When one infusion pump is slid onto another from the rear, this piece must lock it by itself. Heights are from the shelf, lengths from the front wall. The upper pump's toe, 2.2 mm thick, runs in a side groove at a height of 91 to 93.2 mm, its tip 0.5 mm from the groove's inner wall; locked, its rear end lies at 31.1 mm. The piece tips by 2.5 degrees on two notched ribs at a height of 24.5 mm, 54 and 83 mm back. Two 2.2 mm screws at 55 and 82 mm, 50.5 mm high, hold a push button to its outer face. A 5.5 mm coil spring with 0.6 mm wire, 12 mm long when fitted, pushes it outward at 68.5 mm, 46 mm high. Two ribs at 46.8 and 90.2 mm, which end at a height of 53 mm, stop its outer face 2.3 mm outside the groove's inner wall. Its neck rises through a slot in the groove's floor and inner wall, with about 0.3 mm of play at each end, which holds it lengthwise. If a stack of three is tipped up, two pumps of 2.2 kg hang on it. 30,000 a year.

Acetal slides well under the toe and springs back after a knock, so the catch is one flat 3 mm moulding. A long lever turns a small press into enough movement: at the toe's height, 2.5 degrees gives about 67 x 0.044 = 2.9 mm. The tooth stands 2.3 mm into the groove, so it clears.

The tooth is 10 mm long and starts 0.8 mm behind the locked toe. Its rear 6 mm is a ramp, which lets an arriving toe push it aside.

Two pumps weigh 43 N. The 10 x 3 mm neck, 12 mm below the toe, sees 43 x 12 / 50 = 10 MPa, which is low for acetal.

A 4 mm peg guides the spring, and a broad heel from 50 to 87 mm sits on both notched ribs, so the catch doesn't twist.

The part in FreeCAD (millimetres):

```python
"""Stack catch. Only its tooth stands in the left stacking groove, until the button pushes it in.
x runs to the right from the pump's middle, y back from the front wall, z up from the shelf."""

import math

import FreeCAD as App
import Part
from FreeCAD import Vector

GROOVE_Z = (89.3, 94.2)
TOE_Y = ((23.5, 39.5), (114.5, 130.5))
STACK_LEAD = 8.4  # a stacked pump stands so far forward, so that its door clears the roof below
CATCH_X = -99.8
CATCH_T = 3
CATCH_SPRING = (68.5, 46)
CATCH_HEEL = 24.5
CATCH_Y = [TOE_Y[0][1] - STACK_LEAD + y for y in (0.8, 10.8)]  # the tooth stands just behind the front toe
BUTTON_SCREWS = [(55, 50.5), (82, 50.5)]
PANEL_HOLE = 2.4
SPRINGS = {"button": (0.6, 5.5, 6, 17, 12)}

back, top = CATCH_X + CATCH_T, GROOVE_Z[1] - 0.5


def prism(points, direction):
    return Part.Face(Part.makePolygon(points + points[:1])).extrude(direction)


# (y, z, corner radius)
corners = [(CATCH_Y[0], 64, 3), (43, 46, 3), (50, 46, 2), (50, CATCH_HEEL, 1), (87, CATCH_HEEL, 1), (87, 46, 2), (92, 46, 2), (92, 64, 2), (54, 64, 4),
           (CATCH_Y[1], 80, 3), (CATCH_Y[1], top, 0), (CATCH_Y[0], top, 0)]
catch = prism([Vector(CATCH_X, y, z) for y, z, radius in corners], Vector(CATCH_T, 0, 0))
for y, z, radius in corners:
    if radius:
        middle = Vector(CATCH_X + CATCH_T / 2, y, z)
        edge = min(catch.Edges, key=lambda e: e.CenterOfMass.distanceToPoint(middle))
        catch = catch.makeFillet(radius, [edge])

lead_in = prism(
    [
        Vector(CATCH_X, CATCH_Y[1] - 6, GROOVE_Z[0]),
        Vector(CATCH_X + 2.2, CATCH_Y[1], GROOVE_Z[0]),
        Vector(CATCH_X, CATCH_Y[1], GROOVE_Z[0]),
    ],
    Vector(0, 0, top - GROOVE_Z[0]),
)
peg_length = SPRINGS["button"][4] - 1.6
spring_peg = Part.makeCone(
    4 / 2,
    4 / 2 - peg_length * math.tan(math.radians(0.5)),
    peg_length,
    Vector(back, *CATCH_SPRING),
    Vector(1, 0, 0),
)
screw_holes = [
    Part.makeCylinder(PANEL_HOLE / 2, CATCH_T, Vector(CATCH_X, y, z), Vector(1, 0, 0))
    for y, z in BUTTON_SCREWS
]

result = catch.cut(lead_in).fuse(spring_peg).cut(screw_holes)
Part.show(result)
```
